- Closes the round opening in a robot's upper arm over the elbow joint's screws and grease plug.
- Opening: bore 84.4 mm in a cast aluminium arm, with a lead-in 1 mm wide at 30°. The face round it is machined to 92.6 mm; that face is the datum.
- Screw heads begin 17 mm below the face.
- Two recesses in the face, 2 mm deep, reach inward to a radius of 43.7 mm, for a blade.
- The fitter must open it without undoing screws, and close it by hand.
- The arm's hollow is vented, so no pressure acts on the cap.
- Dust, spatter and splashes, to IP54.
- 400 a year.

With no pressure behind it, the cap can be a plug that an O-ring both seals and holds. The rim is 92 mm across and 3 mm thick, and seats on the machined face. Its edge overhangs the two recesses by 2.3 mm, enough for a blade to lift it.

A skirt of 84.2 mm enters the bore with 0.1 mm of play a side. It is 7 mm deep, so it ends 10 mm above the screw heads. Its groove has an 81 mm floor, which leaves 1.7 mm for a 2 mm cord. That is a squeeze of 15%, light enough to push home by hand down the lead-in.

The skirt is a ring with 4.5 mm of wall, and the middle is dished to save weight. I turn it from a slice of 6061 bar, groove included, and powder coat only its outer face and edge. The skirt, its groove and the rim's underside are masked: a coat of 0.06 to 0.1 mm there would take up most or all of the play, and raise the squeeze to as much as 20%.

CAD program (CadQuery, mm):

```python
"""Elbow cap. Its outer face lies on z = 0 and z runs into the arm, whose machined face is at z = 3."""

import cadquery as cq

LEAD = 0.5

O_GROOVE_WIDTH = 2.8
ELBOW_CAP = 92
CAP_RIM = 3
CAP_SKIRT = 7
CAP_LIP = 7.6
CAP_RING_LEVEL = 6.8
CAP_GLAND = 1.7


def cap_profile(d):
    """A dished plug; an O-ring holds it in the arm's opening, and it is prised out by its rim."""
    skirt = d - CAP_LIP - 0.2
    top = CAP_RIM + CAP_SKIRT
    return (
        cq.Workplane("XZ")
        .moveTo(0, 0)
        .lineTo(d / 2 - 1, 0)
        .lineTo(d / 2, 1)
        .lineTo(d / 2, CAP_RIM)
        .lineTo(skirt / 2, CAP_RIM)
        .lineTo(skirt / 2, top - LEAD)
        .lineTo(skirt / 2 - LEAD, top)
        .lineTo((skirt - 9) / 2, top)
        .lineTo((skirt - 9) / 2, CAP_RIM)
        .lineTo(0, CAP_RIM)
        .close()
    )


def cap_ring(d):
    return round(d - CAP_LIP - 2 * CAP_GLAND, 1)


def turn_groove(body, d, level, width):
    groove = cq.Workplane("XY", origin=(0, 0, level - width / 2)).circle(d).circle(d / 2).extrude(width)
    return body.cut(groove)


d = ELBOW_CAP

cap = cap_profile(d).revolve(360, (0, 0, 0), (0, 1, 0))
cap = turn_groove(cap, cap_ring(d), CAP_RING_LEVEL, O_GROOVE_WIDTH)

result = cap
```
